Electric heaters hang on the outside of a vacuum chamber, and their metal sheaths are earthed through it. The chamber needs an earth terminal that can be reached from behind, outside the insulation.

- The chamber's back wall is 304 sheet, 2.66 mm thick, vacuum tight, at up to 220 °C. Don't pierce it.
- An insulation board covers the space from 55 to 95 mm off the wall. It has an 18 mm hole for this part, and comes off rearward.
- The terminal takes M5 ring lugs, 1.6 mm thick together, a 0.6 mm toothed washer and a 4.7 mm nut, all clear of the board.
- Fault current until a 20 A breaker trips; the nut's tightening torque.
- The contact face stays bare metal.
- 150 a year.

I turn this from 304 bar in one piece and weld it to the wall's outside. The vacuum wall stays whole, and like metals make a lasting joint in the heat. Passivating leaves the contact face bare and conductive.

The post is 12 mm in diameter and 102 mm long, so its shoulder stands 7 mm clear of the insulation. The board's 18 mm hole slides over it with 3 mm all round. The shoulder gives the lugs a flat seat round the M5 thread. The post's own resistance is about 0.73 µΩ·m x 0.102 m / 113 mm² = 0.7 mΩ, which is negligible in the earth path.

The threaded end is 12 mm long. Lugs, washer and nut take 6.9 mm of it. A relief 1.6 mm long at its root lets the thread run out before the shoulder, so the lugs lie flat.

CAD program (CadQuery, mm):

```python
"""Earth post. Welded to the chamber's back, it brings an M5 stud out through the insulation: the heaters' sheaths are earthed by it."""

import cadquery as cq

EDGE = 0.5
EARTH_POST_D = 12
EARTH_POST_L = 102
EARTH_POST_END = 12


def screw_end(d, pitch, shoulder, length):
    """A threaded end from its shoulder up, with a relief of two pitches."""
    root, relief = round(d - 1.4 * pitch, 1), shoulder + 2 * pitch
    neck = cq.Workplane("XY", origin=(0, 0, shoulder)).circle(root / 2).extrude(2 * pitch)
    thread = (
        cq.Workplane("XY", origin=(0, 0, relief))
        .circle(d / 2)
        .extrude(length - 2 * pitch)
        .faces(">Z")
        .edges()
        .chamfer((d - root) / 2)
    )
    return neck.union(thread)


result = (
    cq.Workplane("XY")
    .circle(EARTH_POST_D / 2)
    .extrude(EARTH_POST_L)
    .faces(">Z")
    .edges()
    .chamfer(EDGE)
    .union(screw_end(5, 0.8, EARTH_POST_L, EARTH_POST_END))
)
```
